Fixed frame inside a flat gimbal motor; 1,500 a year. Heights run from the customer's bracket, angles from +x, in mm.

- Bracket: four M3 on Ø60 at 45°, 135° and so on, entering 4.
- Two bearings Ø32 × 4, undersides at 11 and 19.6. Parts up to Ø28 turn inside and below. A wider one turns above 24.
- Stator core: bore 38, underside at 16.2, keyed by a Ø2 × 6 dowel centred 18.6 out at 60°.
- Circuit board: top at 4.9. Four M2 screws 29 out at ±25° and ±155°; two Ø2 × 8 dowels 29 out at 0° and 180°.
- Capacitors: need room Ø7.4, up to 11.5, at (±25.5, 6).
- Rear cover: bore 66, floor 1.3 thick, Ø6 openings round the M3 screws, M2 screws on Ø50 at the same angles.
- Terminal sleeves Ø3.5 hang from a seat at 12.5, at (0, 22.2), (±9, 20.3), (±15.6, 24.6).

Loads: 1.93 N m; 33 N axially, or 184 and 151 N, opposed, across the upper and lower bearings.

The bearings and the core must share one axis, so I make the frame in one piece of 6061-T6 and turn all three seats in one chucking. The bearing seats are 32.02, which leaves room for adhesive. Between them a Ø30.4 shoulder, 4.6 long, takes axial load both ways.

The tube is Ø37.94 outside, with a 2.96 wall and 1.54 left behind the key's groove. The core stands on a Ø40.2 ledge, with an undercut for its square edge.

A 1.5 plate, Ø65.92, centres the cover. The posts stay within Ø65.2, so they can't wedge in it. They are milled as 5.7 wide lugs that seat the cover's floor at 1.3. Round each M3 thread the post runs on through the cover to height 0, so the bracket's load never passes through that thin floor.

Six Ø4.5 pillars carry the board. The plate has Ø3.6 holes for the sleeves and 0.5 deep pockets over the capacitors.

The model, in build123d:

```python
"""Stator carrier. Bearing tube, plate, mounting posts and board pillars in one piece; z = 0 is the rear face."""

from math import cos, radians, sin, tan
from build123d import *

HEIGHT = 31
CHAMFER = 0.3
RELIEF_W, RELIEF_DEPTH = 0.8, 0.15  # undercut at a shoulder that a square edge sits on
DRILL_POINT = 140
M3 = (3, 0.5, 4.5)
M2 = (2, 0.4, 5)
TAP_RUN, CHIP_ROOM = 2, 1.5  # in pitches: a bottoming tap's tip past the full thread
TAP_LEAD = 0.1
BLIND_DEPTH = 7
MAGNET_L = 10
MAGNET_DEPTH = 4.9
BEARING_W = 4
SEAT_D = 32.02  # the outer rings are bonded, since warm aluminium lets go of a light press
BOSS_GAP = 0.4  # from the turning boss to the tube and the front outer ring
SHEET, SHEETS = 0.35, 28
STACK_H = SHEET * SHEETS
KEY_D = 2
KEY_R = 18.6
KEY_PLAY = 0.1
FIRST_TOOTH = 60
PHASE_PINS = {"A": (9, 20.3), "B": (0, 22.2), "C": (-9, 20.3)}
NTC_PINS = ((15.6, 24.6), (-15.6, 24.6))
SLEEVE_HOLE_D = 3.6
CUP_FLOOR = 1.3
MOUNT_PCD, MOUNT_ANGLE = 60, 45  # rear flange: 4 x M3 x 4.5
POST_D = 5.7  # from plate to tip: clears the cup's hole, its corner radius and the screw's head
CUP_SCREW_PCD = 50
PLATE_D, PLATE_Z, PLATE_T, PLATE_RAMP = 65.92, 11, 1.5, 0.5
TUBE_D, LEDGE_D, TUBE_BORE = 37.94, 40.2, 30.4
POSTS_OUTER_D = 65.2  # the posts stand clear of the cup's bore, so that the plate alone centres it
PILLAR_D, PILLAR_R, PILLAR_ANGLE = 4.5, 29, 25
DOWEL_D = 2
DOWEL_DEPTH = 5
DOWEL_ANGLES = (0, 180)
DOWEL_PILOT_D = 1.8
DOWEL_PILOT_DEPTH = 5.8
CANS, CAN_ROOM_D, CAN_ROOM_DEPTH = ((-25.5, 6), (25.5, 6)), 7.4, 0.5  # headroom for the board's two bulk capacitors
BOARD_Z, BOARD_T = 3.3, 1.6
MAGNET_Z = HEIGHT - MAGNET_DEPTH - MAGNET_L
STACK_Z = MAGNET_Z + (MAGNET_L - STACK_H) / 2
TUBE_TOP = HEIGHT - BLIND_DEPTH - BOSS_GAP
FRONT_BEARING_Z, REAR_BEARING_Z = TUBE_TOP - BEARING_W, PLATE_Z
BOARD_TOP = BOARD_Z + BOARD_T
PLATE_TOP = PLATE_Z + PLATE_T
PINS = [*PHASE_PINS.values(), *NTC_PINS]
POST_ANGLES = [MOUNT_ANGLE + k * 90 for k in range(4)]
PILLAR_ANGLES = [PILLAR_ANGLE, 180 - PILLAR_ANGLE, 180 + PILLAR_ANGLE, -PILLAR_ANGLE]
ON_FLOOR = (Align.CENTER, Align.CENTER, Align.MIN)


def polar(radius, angle, across=0):
    """The point at a radius and angle, shifted sideways by across."""
    a = radians(angle)
    return radius * cos(a) - across * sin(a), radius * sin(a) + across * cos(a)


def half_section(*corners):
    """The section of a turned piece from its corners: (diameter, z) or (diameter, z, chamfer)."""
    with BuildSketch(Plane.XZ, mode=Mode.PRIVATE) as section:
        with BuildLine():
            Polyline([(d / 2, z) for d, z, *_ in corners], close=True)
        make_face()
        for d, z, size in (corner for corner in corners if len(corner) == 3):
            chamfer(section.vertices().sort_by_distance((d / 2, z, 0))[0], size)
    return section.sketch


def drill_point(d):
    """How far a drill's tip runs ahead of its full diameter."""
    return d / 2 / tan(radians(DRILL_POINT / 2))


def tap_depths(pitch, depth):
    """How deep the tap's tip and the drill's full diameter go for a depth of full thread."""
    return depth + TAP_RUN * pitch, depth + (TAP_RUN + CHIP_ROOM) * pitch


def tapped_hole(thread, pitch, depth, flat=False):
    """A blind tapped hole that runs up from z = 0, with its lead-in; it ends flat or in the drill's point."""
    core, (tapped, drilled) = thread - pitch, tap_depths(pitch, depth)
    with BuildPart(mode=Mode.PRIVATE) as hole:
        revolve(half_section((0, 0), (thread + 2 * TAP_LEAD, 0), (thread, TAP_LEAD), (thread, tapped), (core, tapped),
                             (core, drilled), (0, drilled if flat else drilled + drill_point(core))), Axis.Z)
    return hole.part


def dowel_hole():
    """A reamed blind hole that runs up from z = 0"""
    with BuildPart(mode=Mode.PRIVATE) as hole:
        revolve(half_section((0, 0), (DOWEL_D + 2 * CHAMFER, 0), (DOWEL_D, CHAMFER), (DOWEL_D, DOWEL_DEPTH), (DOWEL_PILOT_D, DOWEL_DEPTH),
                             (DOWEL_PILOT_D, DOWEL_PILOT_DEPTH), (0, DOWEL_PILOT_DEPTH + drill_point(DOWEL_PILOT_D))), Axis.Z)
    return hole.part


def cup_screw_places(z):
    return [(*polar(CUP_SCREW_PCD / 2, angle), z) for angle in POST_ANGLES]


def board_screw_places(z):
    return [(*polar(PILLAR_R, angle), z) for angle in PILLAR_ANGLES]


def dowel_places(z):
    return [(*polar(PILLAR_R, angle), z) for angle in DOWEL_ANGLES]


relief_d = TUBE_D - 2 * RELIEF_DEPTH
with BuildPart() as carrier:
    with BuildSketch(Plane.XY.offset(CUP_FLOOR)):
        with PolarLocations((MOUNT_PCD + CUP_SCREW_PCD) / 4, 4, MOUNT_ANGLE):
            SlotCenterToCenter((MOUNT_PCD - CUP_SCREW_PCD) / 2, POST_D)
    extrude(amount=PLATE_Z - CUP_FLOOR)
    with PolarLocations(MOUNT_PCD / 2, 4, MOUNT_ANGLE):
        Cylinder(POST_D / 2, CUP_FLOOR, align=ON_FLOOR)
    with Locations([(*polar(PILLAR_R, angle), BOARD_TOP) for angle in (*PILLAR_ANGLES, *DOWEL_ANGLES)]):
        Cylinder(PILLAR_D / 2, PLATE_Z - BOARD_TOP, align=ON_FLOOR)
    revolve(half_section((0, 0), (POSTS_OUTER_D, 0, CHAMFER), (POSTS_OUTER_D, PLATE_Z), (0, PLATE_Z)), Axis.Z, mode=Mode.INTERSECT)
    revolve(half_section(
        (SEAT_D, PLATE_Z, CHAMFER), (POSTS_OUTER_D, PLATE_Z), (PLATE_D, PLATE_Z + PLATE_RAMP), (PLATE_D, PLATE_TOP, CHAMFER),
        (LEDGE_D, PLATE_TOP), (LEDGE_D, STACK_Z), (relief_d, STACK_Z), (relief_d, STACK_Z + RELIEF_W),
        (TUBE_D, STACK_Z + RELIEF_W), (TUBE_D, TUBE_TOP, CHAMFER), (SEAT_D, TUBE_TOP, CHAMFER),
        (SEAT_D, FRONT_BEARING_Z), (TUBE_BORE, FRONT_BEARING_Z),
        (TUBE_BORE, REAR_BEARING_Z + BEARING_W), (SEAT_D, REAR_BEARING_Z + BEARING_W)), Axis.Z)
    with BuildSketch(Plane.XY.offset(STACK_Z)):
        with PolarLocations(KEY_R + KEY_D / 2, 1, FIRST_TOOTH):
            SlotCenterToCenter(KEY_D, KEY_D + KEY_PLAY)
    extrude(amount=TUBE_TOP - STACK_Z, mode=Mode.SUBTRACT)
    with Locations([(x, y, PLATE_Z) for x, y in PINS]):
        Cylinder(SLEEVE_HOLE_D / 2, PLATE_T, align=ON_FLOOR, mode=Mode.SUBTRACT)
    with Locations([(x, y, PLATE_Z) for x, y in CANS]):
        Cylinder(CAN_ROOM_D / 2, CAN_ROOM_DEPTH, align=ON_FLOOR, mode=Mode.SUBTRACT)
    with Locations(dowel_places(BOARD_TOP)):
        add(dowel_hole(), mode=Mode.SUBTRACT)
    with PolarLocations(MOUNT_PCD / 2, 4, MOUNT_ANGLE):
        add(tapped_hole(*M3), mode=Mode.SUBTRACT)
    with Locations(cup_screw_places(CUP_FLOOR) + board_screw_places(BOARD_TOP)):
        add(tapped_hole(*M2), mode=Mode.SUBTRACT)

result = carrier.part
```
